- Carries the rear of an oven's baking chamber above the base sheet.
- Datum: oven's left face x = 0, front y = 0, counter z = 0 (mm).
- Chamber underside at z = 111, from x = 75 to 517. Its rear edge is at y = 770 and its back wall at y = 756.
- Base: 1 mm sheet, top at z = 31. Its left rim's inner face is at x = 2, with a small bend radius at the foot. The rear feet are near the sides, at x = 36 and 614.
- An upright partition stands on the base at x = 574.
- Load: about 180 N, half of the chamber with its trays.
- The chamber runs at up to 300 °C and the base should stay cool. Insulation fills the space in front and behind.
- Quantity: 2,000 a year.

Short posts under the chamber would press on the middle of a 1 mm base sheet, far from the feet. A beam across the oven takes the load out to the sides instead.

It is a channel 80 mm high with 14 mm flanges, folded from 1 mm 430 stainless. It runs from x = 4, clear of the base's bend, to x = 572, just short of the partition. With 180 N spread over the chamber's 442 mm, near the middle of a 568 mm span, the bending stress is about 15,600 / 2,080 = 7.5 MPa.

Strength asks for no heavier sheet, and heat argues against one. The 1 mm web under the chamber already conducts about 34 W at a difference of 250 K, and a thicker one would pass more.

The flanges lie flat on base and chamber for welding. Laser and press brake make it in two folds.

CAD program (CadQuery, mm):

```python
"""Liner support."""

import cadquery as cq

SHEET = 1
BEND = 2 * SHEET
LAP = 14
FOOT_H = 30
BASE_Z = FOOT_H + SHEET
JAMB_L = 58
JAMB_R = 534
MID_X = (JAMB_L + JAMB_R) / 2
CHAMBER_W = 440
FLOOR_Z = 112
WALL_R = MID_X + CHAMBER_W / 2
LINER_REAR = 770
BACK_Y = LINER_REAR - LAP
WOOL_RIGHT = 57
PARTITION_X = WALL_R + SHEET + WOOL_RIGHT

under = FLOOR_Z - SHEET
length = PARTITION_X - 3 * BEND
height = under - BASE_Z

inside = (
    cq.Workplane("XY", origin=(2 * BEND, BACK_Y + SHEET, BASE_Z + SHEET))
    .box(length, LAP - SHEET, height - 2 * SHEET, centered=False)
    .edges("|X and <Y")
    .fillet(BEND - SHEET)
)

# a beam from the base's left rim to the partition
support = (
    cq.Workplane("XY", origin=(2 * BEND, BACK_Y, BASE_Z))
    .box(length, LAP, height, centered=False)
    .edges("|X and <Y")
    .fillet(BEND)
    .cut(inside)
)

result = support
```
